Ten cables rise through the hollow waist gearbox of a robot arm. They need a fixed guard that keeps them off the spinning parts and keeps the gearbox grease away from them.

Datum: the floor of an 80 mm round recess in the arm's base, heights upward. The gearbox's fixed face closes over the recess at 6 mm. A 52 mm hole leads down from its floor. Above, the smallest rotating bore is 62 mm, turning at about 1,040 rpm. The turning upper housing carries a 55 × 72 × 8 lip seal from 132 to 140 mm; it is lowered over your part and swings ±170° round it. A rubber cable insert begins at 147 mm.

The cable bundle is 43 mm across. No grease may creep out beneath the guard. We build 40 arms a year.

The seal and the bundle set the diameters: 55 mm outside and 48 mm inside. That leaves 2.5 mm round the cables, a 3.5 mm wall, and 3.5 mm to the rotating bore. It is turned from C45 tube, because a lip seal needs a round, hard-wearing track, and then blackened. Turning leaves a fine spiral, which wears the lip and can carry grease past it. So the track, from 130 to 140 mm, is plunge-ground to Ra 0.2 to 0.8 µm before blackening.

A flange of 79.6 mm centres it in the recess. It needs no screws. The flange is 4 mm thick, so 2 mm remain under the gearbox face. An O-ring of 73 × 2.5 mm lies there round a 73 mm step and is squeezed by 20%. It seals the joint and holds the tube down. The step stops 0.3 mm below the gearbox, so only the ring is clamped.

The tube is 145 mm long, 2 mm short of the cable insert. Its last 5 mm taper by 2 mm a side, to lead the seal's lip on. A taper of 1 mm a side is too little: it leaves a tip 53 mm across, where a 55 mm shaft should start at about 51 mm, and the lip may catch on it. The taper begins at 140 mm, where the seal ends, and leaves 1.5 mm of wall at the tip.

Sharp edges at the ends of the bore can cut the cables as they twist with the arm. So each is rounded by 1 mm, which leaves 0.5 mm of flat face at the tip.

The model, in FreeCAD:

```python
"""Waist tube."""

import math

import FreeCAD as App
import Part
from FreeCAD import Vector

WAIST_TUBE_D = 55
TUBE_RING = (73, 2.5)


def spin(profile):
    """Revolves a half section of (radius, z) points; a third number rounds that corner."""
    return outline(profile).revolve(Vector(0, 0, 0), Vector(0, 0, 1), 360)


def outline(points):
    """Draws a polygon of (radius, z) corners on the XZ plane; a third number rounds that corner."""
    flat = [Vector(p[0], 0, p[1]) for p in points]
    ends = []
    arcs = []
    for i, p in enumerate(points):
        corner = flat[i]
        if len(p) < 3:
            ends.append((corner, corner))
            arcs.append(None)
            continue
        radius = p[2]
        back = (flat[i - 1] - corner).normalize()
        ahead = (flat[(i + 1) % len(flat)] - corner).normalize()
        half = back.getAngle(ahead) / 2
        reach = radius / math.tan(half)
        start = corner + back * reach
        end = corner + ahead * reach
        middle = corner + (back + ahead).normalize() * (radius / math.sin(half) - radius)
        ends.append((start, end))
        arcs.append(Part.Arc(start, middle, end).toShape())

    edges = []
    for i, arc in enumerate(arcs):
        if arc:
            edges.append(arc)
        edges.append(Part.LineSegment(ends[i][1], ends[(i + 1) % len(ends)][0]).toShape())
    return Part.Face(Part.Wire(edges))


# the lip seal's track, from 130 to 140, is plunge-ground to Ra 0.2 to 0.8 before blackening
WAIST_TUBE_PROFILE = [
    (24, 0, 1),
    (39.8, 0),
    (39.8, 4),
    (TUBE_RING[0] / 2, 4),
    (TUBE_RING[0] / 2, 5.7),
    (WAIST_TUBE_D / 2, 5.7),
    (WAIST_TUBE_D / 2, 140),
    (WAIST_TUBE_D / 2 - 2, 145),
    (24, 145, 1),
]  # ends under the cable seal


def make_waist_tube():  # guards the cables in the waist reducer
    return spin(WAIST_TUBE_PROFILE)


result = make_waist_tube()
Part.show(result)
```
